Three fixed photo switches report where a stage's carriage is. This piece rides on the carriage and breaks their beams.

Datum: the carriage's side face and underside; x outward, y along travel from the carriage's middle, z up.
- Mounting: two M3 screws at y = ±19, z = 10, on spacers that put the seat at x = 4.
- A socket-head screw, 5.5 mm in diameter, sits between them at y = 0, z = 13.5, under the seat plane. A key must still reach it.
- Switch slots: centred at x = −5.5, beneath the carriage, 5 mm wide, open at the top, from z = −20.5 down to −29.5. Keep 1 mm clear on each side.
- The end switches stand 419 mm from the stage's middle. They must trip by 415 mm and still be covered at 420 mm, where the carriage meets its buffers.
- Only light and air touch it in use.
- 400 a year.

The beam lies under the carriage and the seat lies outside it, so the piece has to step inward by about 10 mm. One strip of 1.52 mm stainless with two bends does that. It runs down the outside, turns in at z = −7.5, well clear of the underside, and drops to z = −25. The tip then stands 4.5 mm deep in the slot and 4.5 mm off its floor. Each side has (5 − 1.52) / 2 = 1.7 mm.

The blade's width sets the switch point. At 9 mm it trips 4.5 mm early, at 414.5 mm, and at 420 mm it still covers the beam.

Only the top is wide: 49 mm by 10.5 mm, with two 3.4 mm holes 38 mm apart, so the blade cannot twist about one screw. A half-round notch, 6 mm across, lets a key reach the screw behind. The outline is laser-cut flat and bent on a brake, without a tool of its own.

CAD program (CadQuery, mm):

```python
"""Flag. Here x counts from the seat, 4 mm outside the carriage's side face; y and z are as in the brief."""

import cadquery as cq

WIDTH = 140
CLEAR = {3: 3.4, 4: 4.5, 5: 5.5, 6: 6.6, 8: 9}
SHEET = 1.52  # thickness of the strip
CARRIAGE_W = 170
SIDE = CARRIAGE_W / 2
FLAG_Y, FLAG_Z, FLAG_PIN_Z, SPACER = 19, 10, 13.5, 4
SWITCH_X = 9.5
FLAG_L, FLAG_H, BLADE_W, NOTCH = 49, 10.5, 9, 6
BLADE_X = WIDTH / 2 + SWITCH_X - SIDE - SPACER
STEP_Z, BLADE_END = -7.5, -25

# faces of the step and the blade, half a sheet either side of the middle line
step_top, step_bottom = STEP_Z + SHEET / 2, STEP_Z - SHEET / 2
blade_back, blade_front = BLADE_X - SHEET / 2, BLADE_X + SHEET / 2


def bend(x, z):
    return cq.selectors.NearestToPointSelector((x, 0, z))


# A sheet bent square, with an inside radius of one thickness.
sheet = (
    cq.Workplane("XZ")
    .polyline([
        (0, FLAG_PIN_Z),
        (SHEET, FLAG_PIN_Z),
        (SHEET, step_bottom),
        (blade_front, step_bottom),
        (blade_front, BLADE_END),
        (blade_back, BLADE_END),
        (blade_back, step_top),
        (0, step_top),
    ])
    .close()
    .extrude(FLAG_L, both=True)
    .edges(bend(0, step_top) + bend(blade_front, step_bottom))
    .fillet(SHEET)
    .edges(bend(SHEET, step_bottom) + bend(blade_back, step_top))
    .fillet(2 * SHEET)
)

blade = (
    cq.Workplane("YZ")
    .center(0, FLAG_PIN_Z - FLAG_L / 2)
    .rect(BLADE_W, FLAG_L)
    .extrude(FLAG_L, both=True)
)
outline = (
    cq.Workplane("YZ")
    .center(0, FLAG_PIN_Z - FLAG_H / 2)
    .rect(FLAG_L, FLAG_H)
    .extrude(FLAG_L, both=True)
    .edges("|X")
    .fillet(1)
    .union(blade)
)

holes = (
    cq.Workplane("YZ")
    .pushPoints([(y, FLAG_Z) for y in (-FLAG_Y, FLAG_Y)])
    .circle(CLEAR[3] / 2)
    .extrude(SHEET)
)
notch = cq.Workplane("YZ").center(0, FLAG_PIN_Z).circle(NOTCH / 2).extrude(SHEET)

flag = sheet.intersect(outline).cut(holes).cut(notch)

result = flag
```
